On a glazed cabinet door, 340 x 1,039 mm overall, this is the upright on the opening side. Measured from the door's outer edge and lower end, it carries a knob on an M4 screw at 25 and 431 mm and a steel strike on a 3 x 16 mm screw at 19 and 391 mm; two cherry rails, 57 mm wide, join it at the ends, and a glass pane with a 3 mm rim has its edge 49 mm in, held from behind by a bought rubber strip whose barb needs a slot 2.5 mm wide and 5 deep. The closed door must lap the cabinet frame by 7 mm, hide 3 mm of clearance and enter the opening by 9 mm, with 2 mm bumpers between. Somebody may hang 25 kg on this upright. Yearly need: 100.

One moulded cherry strip, 57 x 20 mm, carries every long feature. The outer edge has a lip 9 mm thick and 10 wide: 7 mm of lap plus 3 of clearance. Behind it, 11 mm of thickness remains; less the 2 mm bumper, 9 mm enters the opening.

On the inner side a rear rebate starts 47 mm from the edge, which gives the pane 2 mm of room and an 8 mm hold behind the moulded front. The strip's slot is cut into the side of that rebate.

The router rounds and lips both ends like the outer edge, mitres the moulding and cuts open mortises 6 mm wide and 23 deep. With 25 kg hung here, each joint takes 122 N across 246 mm of rail, so about 15 Nm. The tenon is 22 x 37 mm, but the strip's slot cuts into its rear glue face, so the glue sees about 1.9 MPa, with no help from the glass.

The knob hole is 4.5 mm, right through. The strike's pilot stops 5 mm short of the front.

The part in CadQuery (millimetres):

```python
"""Upper left knob stile, drawn upside down: x runs from the door's outer edge, y from its front, z downward from the middle of its height."""

import cadquery as cq

UPPER = (799, 1838)  # lower and upper edge
DOOR_T = 20
FRAME_W = 57
STICKING = 10
EDGE_R = 4
LIP = 9
REBATE = 10
TENON_T, TENON_L = 6, 22
KERF = (13.5, 16)
KERF_DEPTH = 5
KNOB_IN = 25
KNOB_Z = 1230
CATCH_DROP = 40
SMALL = (3, 16)
FLAT_W = FRAME_W - STICKING
DOOR_EDGE = [(REBATE, DOOR_T), (REBATE, LIP), (0, LIP), (0, 0), (FLAT_W + 3, 0), (FLAT_W + 3, 3.5), (FRAME_W, 3.5), (FRAME_W, LIP), (FLAT_W, LIP)]
DOOR_SECTION = [*DOOR_EDGE, (FLAT_W, KERF[0]), (FLAT_W - KERF_DEPTH, KERF[0]), (FLAT_W - KERF_DEPTH, KERF[1]), (FLAT_W, KERF[1]), (FLAT_W, DOOR_T)]


def span(ends):
    return ends[1] - ends[0]


def near(x, y, z):
    return cq.selectors.NearestToPointSelector((x, y, z))


def knob(door, side, drop=0):
    """The knob's height along its stile."""
    return side * (KNOB_Z - drop - sum(door) / 2)


def door_stile(door):
    """Both ends are lipped and rounded like the outer edge, and notched and mortised for a rail."""
    end = span(door) / 2
    stile = (
        cq.Workplane("XY")
        .polyline(DOOR_SECTION).close()
        .extrude(end)
        .edges(near(0, 0, end / 2)).fillet(EDGE_R)
        .edges(near(FLAT_W + 3, 0, end / 2)).fillet(3)
        .edges(near(FRAME_W, 3.5, end / 2)).fillet(5)
    )
    end_profile = (
        cq.Workplane("YZ")
        .polyline([(0, -1), (DOOR_T, -1), (DOOR_T, end - REBATE), (LIP, end - REBATE), (LIP, end), (0, end)]).close()
        .extrude(FRAME_W)
        .edges(near(FRAME_W / 2, 0, end)).fillet(EDGE_R)
    )
    notch = (
        cq.Workplane("XZ")
        .polyline([(FRAME_W, end - FRAME_W), (FRAME_W, end), (FLAT_W, end), (FLAT_W, end - FLAT_W)]).close()
        .extrude(-DOOR_T)
    )
    mortise = (
        cq.Workplane("YZ", origin=(FLAT_W, LIP + TENON_T / 2, end))
        .slot2D(2 * FLAT_W + TENON_T, TENON_T, 90)
        .extrude(-TENON_L - 1)
    )
    return stile.intersect(end_profile).cut(notch).cut(mortise).mirror("XY", union=True)


door = UPPER
side = -1

knob_hole = (
    cq.Workplane("XZ", origin=(KNOB_IN, DOOR_T, knob(door, side)))
    .circle(4.5 / 2)
    .extrude(DOOR_T)
)
strike_pilot = (
    cq.Workplane("XZ", origin=(19, DOOR_T + 2, knob(door, side, CATCH_DROP)))
    .circle(round(0.7 * SMALL[0], 1) / 2)
    .extrude(SMALL[1] + 1)
)

result = door_stile(door).cut(knob_hole).cut(strike_pilot)
```
